Three small sensors look out through the front cover of a mobile robot: a person detector between two ultrasonic range sensors. Design what holds them.

They have M12 × 1 threaded barrels with 14 mm collars and must look straight ahead, side by side. The cover's windows are 16 mm across and 30 mm apart, 41 mm above the steel tray that this part stands on. The collars seat on this part's front face, which has to lie 3 mm behind the cover's outermost point so that the range sensors end flush. The cover is 1.5 mm thick and slightly bowed, and it is taken off often; the sensors stay behind on the robot. A computer stands on the tray 57 mm behind the seating face. The sensors weigh under 10 g each. 40 a year, dry, indoors.

The weight is nothing; what counts is that three barrels stay parallel and in line with their windows. One flat face does that, so the part is an L of 4 mm S235, laser cut and bent. The thickness gives each barrel four turns of its 1 mm thread, and the sensors screw in without nuts.

The upright is 90 mm wide and 56 mm high. The holes are 30 mm apart and 41 mm up, with 9 mm of metal outside the outer ones. The cover's inner face is 1.5 mm ahead in the middle and still about 0.9 mm ahead at the bracket's edges, where the bow falls back.

The foot is 24 mm long and points back, ending 33 mm short of the computer. It is welded to the tray, so the sensors don't move when the cover comes off. Tray and bracket are coated together.

The part in OpenSCAD (millimetres):

```openscad
// Sensor bracket.

$fn = 96;

SHEET = 2;
PLATE = 4;
BASE_T = 5;
PLATE_Z = 27;
SLOT = 52;
POST_L = 124;
PLATE_TOP = PLATE_Z + BASE_T;
FLOOR_Z = PLATE_TOP + POST_L;
FLOOR_TOP = FLOOR_Z + SHEET;
TRAY_Z = FLOOR_TOP + SLOT;
TRAY_TOP = TRAY_Z + SHEET;
WINDOW_Z = 253;
WINDOW_PITCH = 30;
SENSOR_BRACKET_W = 90;
SENSOR_BRACKET_H = 56;
SENSOR_BRACKET_FOOT = 24;
DETECTOR_D = 12;
eps = 0.01;

function arc(c, r, from, to, steps = $fn / 4) =
    [for (i = [0 : steps])
        let (a = from + (to - from) * i / steps)
        c + r * [cos(a), sin(a)]];

// An L with its back on y = 0 and its foot on z = 0, toward +y.
module angle_bracket(foot, height, width, t = SHEET) {
    bend = [2 * t, 2 * t];  // centre of the bend, whose inside radius is t
    rotate([90, 0, 90])
        linear_extrude(width, center = true)
            polygon(concat(
                [[0, height]],
                arc(bend, 2 * t, 180, 270),
                [[foot, 0], [foot, t]],
                arc(bend, t, 270, 180),
                [[t, height]]
            ));
}

NOSE_SENSORS = [for (k = [-1 : 1]) [k * WINDOW_PITCH, 0, WINDOW_Z - TRAY_TOP]];

difference() {
    angle_bracket(SENSOR_BRACKET_FOOT, SENSOR_BRACKET_H, SENSOR_BRACKET_W, PLATE);
    for (at = NOSE_SENSORS)
        translate(at)
            rotate([-90, 0, 0])
                translate([0, 0, -eps])
                    cylinder(d = DETECTOR_D, h = PLATE + 2 * eps);
}
```
